Between a steel shaft's 32 mm flange and the 5 mm sheet arm of a camera head there is a gap of 14 mm, bridged through a 34 mm hole in a plastic cover. We need the piece that fills it, 30 a year. Three M4 x 25 screws on a 22 mm circle go through the arm and this piece into threads in the flange. It turns 35 degrees each way and must pass up to 7 N m from the shaft to the head without slipping, outdoors, and without touching the cover.

A plain ring does this. It is turned from 6061-T6 bar, 32 mm across and 14 long, with flat parallel faces. The diameter matches the flange and leaves 1 mm all round in the cover's hole.

The torque passes by friction. If each M4 screw clamps with 3 kN, then 9 kN x 0.15 x 11 mm gives about 15 N m, twice what the motor can push. So it needs no pins or keys.

The three holes are 4.5 mm, drilled in a jig. With 5 mm of arm and 14 of hub, a 25 mm screw still enters the flange by 6. A 10 mm bore takes weight out of the middle and leaves 3.75 mm of metal inside the screw holes, with 2.75 outside them. The edges are broken by 0.5 mm.

The part in CadQuery (millimetres):

```python
"""Tilt hub."""

import cadquery as cq

TILT_FLANGE_X = -47
TILT_PCD = 22
YOKE_X = -66
YOKE_T = 5
CLEAR = {3: 3.4, 4: 4.5, 5: 5.5, 6: 6.6, 8: 9, 10: 11}

hub = (
    cq.Workplane("XY")
    .circle(32 / 2)
    .circle(10 / 2)
    .extrude(TILT_FLANGE_X - YOKE_X - YOKE_T)
    .faces("<Z or >Z")
    .edges()
    .chamfer(0.5)
    .faces(">Z")
    .workplane(origin=(0, 0, 0))
    .polarArray(TILT_PCD / 2, 0, 360, 3)
    .hole(CLEAR[4])
)

result = hub
```
